A castor has to be fixed to the open foot of a steel tube, 25.4 mm outside with a 1.5 mm wall and a bore left as drawn. Please design the piece that joins them.

The castor has an M10 x 1.5 stem, 25 mm long, with a spring lock washer 18.1 mm across and 2.2 mm thick under the tube's fitting. The stem must not bottom. On an uneven floor one castor can carry 510 N, upward into the tube; when the cart is lifted, the castor hangs from this piece. Nothing may stand out beyond the tube. The floor is mopped, so it will get damp. There are four to a cart and 500 carts a year.

Load comes up from the castor, so the piece gets a 2 mm flange of the tube's full 25.4 mm diameter. The tube's end sits on it: 510 N on 113 mm² is under 5 MPa, and the press fit carries none of it.

Above the flange a 24 mm spigot, 22.48 mm across, presses into the 22.4 mm bore and holds the castor when the cart is lifted. A shallow knurl, made in the same turning and not drawn, takes up the scatter of the raw bore. A 1 mm chamfer leads it in.

The M10 hole goes right through. After the washer, 22.8 mm of stem enters the 26 mm length, so it can't bottom and more than two diameters of thread engage.

It is turned from free-cutting steel bar, which suits the tapping, and zinc plated against the damp.

The part in CadQuery (millimetres):

```python
"""Post insert."""

import cadquery as cq

POST_D = 25.4
POST_WALL = 1.5
POST_BORE = POST_D - 2 * POST_WALL
INSERT_L, INSERT_FLANGE = 26, 2  # threaded insert in the post's foot
INSERT_GRIP = 0.08
STEM_D = 10

insert = (
    cq.Workplane("XY")
    .circle((POST_BORE + INSERT_GRIP) / 2)
    .extrude(INSERT_L - INSERT_FLANGE)
    .faces(">Z")
    .edges()
    .chamfer(1)
    .faces("<Z")
    .workplane()
    .circle(POST_D / 2)
    .extrude(INSERT_FLANGE)
    .faces(">Z")
    .workplane()
    .hole(STEM_D)
)

result = insert
```
